A dispensing valve for resin shuts when its needle is drawn upward. This piece, on the needle's lower end, does the closing.

- Seat: acetal, with a 7 mm throat that opens downward in a 45 degree cone to 8.8 mm.
- Below the seat is a round well, 12 mm across and 17 mm deep, through which the resin flows on. The stroke is 4 mm.
- Needle: 6 mm, ending in an M4 stud 7.5 mm long below a flat shoulder. In the shut position the shoulder is 1.5 mm above the cone's wide end.
- The piece is fitted from below, after the needle has been made.
- Closing pull up to 400 N; resin at up to 32 bar above the seat.
- It must seal after many thousand strokes, and no resin may creep along the thread.
- 240 a year.

The seat is soft, so the moving half should be hard, smooth and exactly round. I turn it from 303 stainless, with cone, outside and thread cut in one chucking, so that the cone runs true to the needle.

The top is a 45 degree cone from 5.8 to 8.8 mm, which covers the seat's whole contact band. That band has 22 mm² in plan, so 400 N presses the acetal with 18 MPa, which it can bear.

Below the cone is an 8.8 mm cylinder. It leaves 1.6 mm all round for the resin in the 12 mm well. The piece is 8.5 mm long, so when open it still stands 6 mm off the well's floor.

An M4 thread runs right through and takes the full 7.5 mm of stud. The top face pulls up against the needle's shoulder, and thread locker both secures the joint and seals the thread.

CAD program (OpenSCAD, mm):

```openscad
// Poppet, in its shut position: the wide end of the seat's cone is at z = 32. It shuts upward, and so draws the last drop back in.

$fn = 96;
eps = 0.01;

LEAD_IN = 0.5;
SEAT_Z = 32;
SEAT_CONE_D = 8.8;
POPPET_BOTTOM = 25;
POPPET_TOP = SEAT_Z + 1.5;
POPPET = [
    [SEAT_CONE_D / 2 - LEAD_IN, POPPET_BOTTOM],
    [SEAT_CONE_D / 2, POPPET_BOTTOM + LEAD_IN],
    [SEAT_CONE_D / 2, SEAT_Z],
    [SEAT_CONE_D / 2 + SEAT_Z - POPPET_TOP, POPPET_TOP]
];
THREAD_D = 4;  // M4, tapped through

module poppet() {
    difference() {
        rotate_extrude()
            polygon(concat([[0, POPPET_BOTTOM]], POPPET, [[0, POPPET_TOP]]));
        translate([0, 0, POPPET_BOTTOM - eps])
            cylinder(d = THREAD_D, h = POPPET_TOP - POPPET_BOTTOM + 2 * eps);
    }
}

poppet();
```
